A drone's motor arm is a carbon tube, 35 mm outside with a 2.5 mm wall. This piece forms its root, where the frame grips it. Distances run outward from the piece's inner end.

- The tube is bonded in and starts at 0.
- Two split clamps, each 10 mm long with a 40 mm bore, are centred at 10 and 67 mm.
- The arm slides in from outside to a definite stop, and draws out again for repair.
- An M4 screw comes from above at 10 mm and must fix the arm's rotation.
- A rubber seal with a 43.5 mm bore is stretched on at 83 to 86 mm.
- The motor lifts with up to 190 N at 500 mm.
- Wet with spray; 1,200 a year.

Bending peaks at the outer clamp's face: 190 N x 428 mm = 81 N m. The carbon could bear that, but clamp edges and a screw would crush it locally, so an aluminium sleeve takes the grip. It is turned and bored from heavy tube.

The clamped part is 40 mm across and 72 mm long. There it widens to 44 mm, and that shoulder stops against the outer clamp. The 44 mm part also stretches the seal.

The socket goes on to 240 mm, which stiffens the root. Over its last 65 mm it tapers to 38 mm, leaving a 1.35 mm wall, so the stiffness fades before the bare tube begins. The 35.3 mm bore leaves 0.15 mm of glue all round. A 4.1 mm cross hole, 10 mm from the inner end, receives the clocking screw.

CAD program (OpenSCAD, mm):

```openscad
// Arm socket. z runs outward from its inner end, and -x is up. CLAMP_RS and ROOT_R count from the middle of the frame.

$fn = 96;

GLUE = 0.3;  // play of a bonded tube: its own tolerance and a glue line
CLAMP_RS = [210, 267];
CLAMP_T = 10;
ROOT_R = 200;
ROOT_L = 240;
ROOT_D = 44;
ROOT_NOSE_D = 38;
ROOT_TAPER = 65;
ROOT_SEAT_D = 40;
CLOCK_D = 4.1;  // a screw in the inner clamp enters socket and tube, and sets the motor upright
TUBE_D = 35;

// It slides into its clamps up to the cone.
function root_outside() =
    let (
        r = ROOT_D / 2,
        seat = ROOT_SEAT_D / 2,
        nose = ROOT_NOSE_D / 2,
        stop = CLAMP_RS[1] + CLAMP_T / 2 - ROOT_R
    )
    [
        [seat - 0.8, 0],
        [seat, 0.8],
        [seat, stop],
        [r, stop + 2 * (r - seat)],
        [r, ROOT_L - ROOT_TAPER],
        [nose, ROOT_L - 0.4],
        [nose - 0.4, ROOT_L]
    ];

function root_inside() =
    let (bore = (TUBE_D + GLUE) / 2)
    [
        [bore + 0.4, ROOT_L],
        [bore, ROOT_L - 0.4],
        [bore, 0.4],
        [bore + 0.4, 0]
    ];

module socket() {
    difference() {
        rotate_extrude()
            polygon(concat(root_outside(), root_inside()));
        translate([0, 0, CLAMP_RS[0] - ROOT_R])
            rotate([0, -90, 0])
                cylinder(d = CLOCK_D, h = ROOT_D);
    }
}

socket();
```
